Design the piece that joins a robot joint's gear to the moving link. It passes up to 182 Nm. Heights are from the front face of the gear's output ring, toward the link.

The ring is 70 mm outside and 8 mm high, and your part must be centred on it. It passes M3 screws on a 62 mm circle into threads behind it: sixteen for the link at 22.5 degree steps, and two midway between them, opposite each other, to hold your part alone. An O-ring of 53 mm bore lies in its face.

Inside, a cam with a 25 mm bore turns at 3,025 rpm up to -0.5 mm. Its screw heads, on a 30 mm circle, reach +1.5 mm. A cable tube with a 13 mm bore and a 16 mm neck, from -5.5 to +2.5 mm, is pressed in, and its cables pass on through your part.

The link has a 50 mm spigot, 0.8 mm high. Covers need radial M3 threads. Fixed screw heads begin 78.5 mm across. Yearly need: 1,000.

The link's screws pass right through and clamp this piece on the gear ring, so friction carries the 182 Nm and the plate is mainly squeezed. This needs class 12.9 screws, fully tightened: at about 3.9 kN each and a friction of 0.15, they hold 16 x 3,900 N x 0.15 x 0.031 m = 290 Nm. Class 8.8, at about 2.3 kN each, would slip at 171 Nm. The plate is 5.5 mm thick at the bolt circle.

A skirt 8 mm high and 1.5 mm thick fits over the gear ring and centres the flange. The outside is then 73 mm, clear of the fixed screw heads. A recess of 50 mm, 1 mm deep and with a square corner, centres the link.

The underside is relieved to 2.1 mm above the gear ring's face, which leaves 0.6 mm over the turning screw heads. A 24 mm hub reaches down inside the cam, with 0.5 mm all round, and gives the tube an 8 mm long press seat.

Two counterbores sink the holding screws below the face. The rim has fourteen radial M3 threads, left out beside those two. 7075 suits the thin skirt and the small threads. The piece is turned, then drilled and tapped, with the skirt's bore and the tube's seat finished in one set-up, and clear anodised.

CAD program (CadQuery, mm):

```python
"""Output flange. Its skirt covers the gear ring and centres the flange on it.

z = 0 is the skirt's open end, and +z points to the link; the gear ring's front face, from which the brief counts, lies at z = 8.
"""

import math
import cadquery as cq

PITCH = {2: 0.4, 2.5: 0.45, 3: 0.5, 4: 0.7}  # ISO 261 coarse
CORE = {2: 1.6, 2.5: 2.05, 3: 2.5, 4: 3.3}  # tap drills
CLEAR = {2: 2.2, 2.5: 2.7, 3: 3.4}  # ISO 273
DRILL_POINT = 118
EDGE, LEAD_IN = 0.3, 0.5  # chamfers
MOUTH = 0.2  # the chamfer of an outside hole
FLANGE_D = 73
BORE = 13
FLANGE_H = 13.5
FLANGE_PCD, FLANGE_HOLES = 62, 16
FLANGE_HOLE_ANGLES = [(k + 0.5) * 360 / FLANGE_HOLES for k in range(FLANGE_HOLES)]
FLANGE_SCREW_ANGLES, FLANGE_CBORE_D, FLANGE_CBORE_H = (0, 180), 6, 3.2
RIM_THREAD_ANGLES = [a for k in range(FLANGE_HOLES) if (a := k * 360 / FLANGE_HOLES) not in FLANGE_SCREW_ANGLES]
RIM_THREAD_DROP = 3
RECESS_D, RECESS_H, RECESS_EDGE, BORE_CHAMFER = 50, 1, 0.1, 0.8  # the recess centres the link, so its corner is square
RIM_THREAD_L = 6
SPLINE_D = 70
SPLINE_H = 8
TUBE_NECK_D = 16
TUBE_SPIGOT_L = 8
FLANGE_HUB_D, FLANGE_HUB_H, FLANGE_RELIEF = 24, 2.5, (52, 2.1)


def circle_of(diameter, angles):
    """Points on a bolt circle."""
    return [(diameter / 2 * math.cos(math.radians(a)), diameter / 2 * math.sin(math.radians(a))) for a in angles]


def corners(rows):
    """The (radius, z) points of a closed half section given as rows (diameter, z) or (diameter, z, chamfer)."""
    points = [cq.Vector(row[0] / 2, row[1]) for row in rows]
    result = []
    for k, (row, point) in enumerate(zip(rows, points)):
        neighbours = (points[k - 1], points[(k + 1) % len(points)])
        result += [point + (n - point).normalized() * row[2] for n in neighbours] if len(row) > 2 else [point]
    return [(p.x, p.y) for p in result]


def turned(rows):
    """The half section revolved about the z axis."""
    return cq.Workplane("XZ").polyline(corners(rows)).close().revolve(360, (0, 0, 0), (0, 1, 0))


def point_length(diameter):
    return diameter / 2 / math.tan(math.radians(DRILL_POINT / 2))


def core_depth(size, thread):
    return thread + 3 * PITCH[size]


def tapped(size, thread, mouth):
    """A blind tapped hole below z = 0: its chamfer, the thread, the core hole under it and the drill's point."""
    core, depth = CORE[size], core_depth(size, thread)
    return turned([
        (0, mouth), (size + 4 * mouth, mouth), (size, -mouth), (size, -thread),
        (core, -thread), (core, -depth), (0, -depth - point_length(core))])


FLANGE_ROWS = [
    (SPLINE_D, 0, LEAD_IN), (FLANGE_D, 0, EDGE), (FLANGE_D, FLANGE_H, 0.4), (RECESS_D, FLANGE_H, RECESS_EDGE), (RECESS_D, FLANGE_H - RECESS_H),
    (BORE, FLANGE_H - RECESS_H, BORE_CHAMFER), (BORE, FLANGE_HUB_H + TUBE_SPIGOT_L), (TUBE_NECK_D, FLANGE_HUB_H + TUBE_SPIGOT_L),
    (TUBE_NECK_D, FLANGE_HUB_H, LEAD_IN), (FLANGE_HUB_D, FLANGE_HUB_H), (FLANGE_HUB_D, SPLINE_H + FLANGE_RELIEF[1]),
    (FLANGE_RELIEF[0], SPLINE_H + FLANGE_RELIEF[1]), (FLANGE_RELIEF[0], SPLINE_H), (SPLINE_D, SPLINE_H)]

part = (
    turned(FLANGE_ROWS)
    .copyWorkplane(cq.Workplane("XY", origin=(0, 0, FLANGE_H)))
    .pushPoints(circle_of(FLANGE_PCD, FLANGE_HOLE_ANGLES))
    .cskHole(CLEAR[3], CLEAR[3] + 2 * MOUTH, 90, depth=FLANGE_H - SPLINE_H)
    .pushPoints(circle_of(FLANGE_PCD, FLANGE_SCREW_ANGLES))
    .cboreHole(CLEAR[3], FLANGE_CBORE_D, FLANGE_CBORE_H, depth=FLANGE_H - SPLINE_H)
)

rim_thread = (
    tapped(3, RIM_THREAD_L, MOUTH)
    .rotate((0, 0, 0), (0, 1, 0), 90)
    .translate((FLANGE_D / 2, 0, FLANGE_H - RIM_THREAD_DROP))
)
for angle in RIM_THREAD_ANGLES:
    part = part.cut(rim_thread.rotate((0, 0, 0), (0, 0, 1), angle))

result = part
```
